- Last mixing tube of a small air ejector: it takes in a jet and the air drawn with it, slows the mixture and delivers it to a silencer.
- Flow: about 345 Nl/min. Pressure recovered here deepens the vacuum.
- Inlet neighbour: a 17.95 mm spigot, 5 mm long, with an O-ring of 16.5 x 1 mm. In front of it a rubber ring of 16.5 mm lifts by 1.5 mm, and a nose with a 6 mm jet bore reaches 11 mm in from this part's rim, the datum.
- Outlet neighbour: a 16 mm bore through a 12 mm thick wall, sealed by an O-ring of 13.5 x 1.5 mm.
- The wall's face may be up to 45 mm from the rim.
- Supply pressure pushes the part against that wall with 68 N.
- Neighbours at 21 mm pitch. Four per gripper, 1,200 a year.
- A 12 mm air tube runs alongside the inner two, its axis 16.5 mm from theirs.

Slowing the air gently is the main task, so nearly half of the length goes to the diffuser. The throat is 8 mm, where 345 l/min runs at about 114 m/s. Over the last 24 mm the bore opens to 12 mm, an included angle of 9.5°, and the speed falls to about 51 m/s.

At the inlet, an 18 mm cup, 13 mm deep, takes the spigot and leaves the rubber ring free to lift. A 60° funnel starts 2 mm beyond the nose and leads into the throat.

The body is 20 mm in diameter and 40 mm long to its shoulder. It is 1 mm clear of the next body at 21 mm pitch, but only 0.5 mm clear of the air tube. The shoulder rests on the wall and takes the 68 N. A 15.9 mm spigot, 10 mm long, enters the bore. Its O-ring groove goes down to 13.5 mm and still leaves about 1 mm of metal over the widening bore.

All of this is round, so the part is turned from 6061-T6 bar in two chuckings.

The part in CadQuery (millimetres):

```python
"""Third stage."""

import math
import cadquery as cq

LEAD_IN = 0.5
OUTLET_D = 16
SEAL_PLAY = 0.1
GROOVE_W = 2
OUTLET_RING_D = 13.5
CARTRIDGE_D = 20
CUP_D = 18
CUP_DEPTH = 13
CUP_LEAD, CUP_LEAD_L = 0.4, 1.1  # eases the O-ring in
FUNNEL_ANGLE, FUNNEL_FLARE = 60, 2  # at the mouth of each throat
THIRD = {"throat": 8, "mouth": 12, "taper": 24, "length": 40}
OUTLET_L = 10


def funnel_depth(flare):
    return flare / 2 / math.tan(math.radians(FUNNEL_ANGLE / 2))


def ring_groove(d, z, width=GROOVE_W):
    """An O-ring's groove, down to diameter d, with its middle at z."""
    return (
        cq.Workplane("XY")
        .workplane(offset=z)
        .circle(CARTRIDGE_D)
        .circle(d / 2)
        .extrude(width / 2, both=True)
    )


def outlet_spigot(z):
    """Radius and z of the spigot that goes into the wall's bore, from its shoulder at z."""
    r = (OUTLET_D - SEAL_PLAY) / 2
    return [(r, z), (r, z + OUTLET_L - LEAD_IN), (r - LEAD_IN, z + OUTLET_L)]


def stage_bore(stage, length):
    """Cup, funnel, throat and diffuser of a stage, from the cup's rim at z = 0."""
    r = stage["throat"] / 2
    return [(CUP_D / 2 + CUP_LEAD, 0), (CUP_D / 2, CUP_LEAD_L), (CUP_D / 2, CUP_DEPTH), (r + FUNNEL_FLARE / 2, CUP_DEPTH),
            (r, CUP_DEPTH + funnel_depth(FUNNEL_FLARE)), (r, length - stage["taper"]), (stage["mouth"] / 2, length)]


shoulder = THIRD["length"]
stage = (
    cq.Workplane("XZ")
    .polyline([(CARTRIDGE_D / 2, 0), (CARTRIDGE_D / 2, shoulder), *outlet_spigot(shoulder), *stage_bore(THIRD, shoulder + OUTLET_L)[::-1]])
    .close()
    .revolve(360, (0, 0), (0, 1))
    .cut(ring_groove(OUTLET_RING_D, shoulder + OUTLET_L / 2))
)

result = stage
```
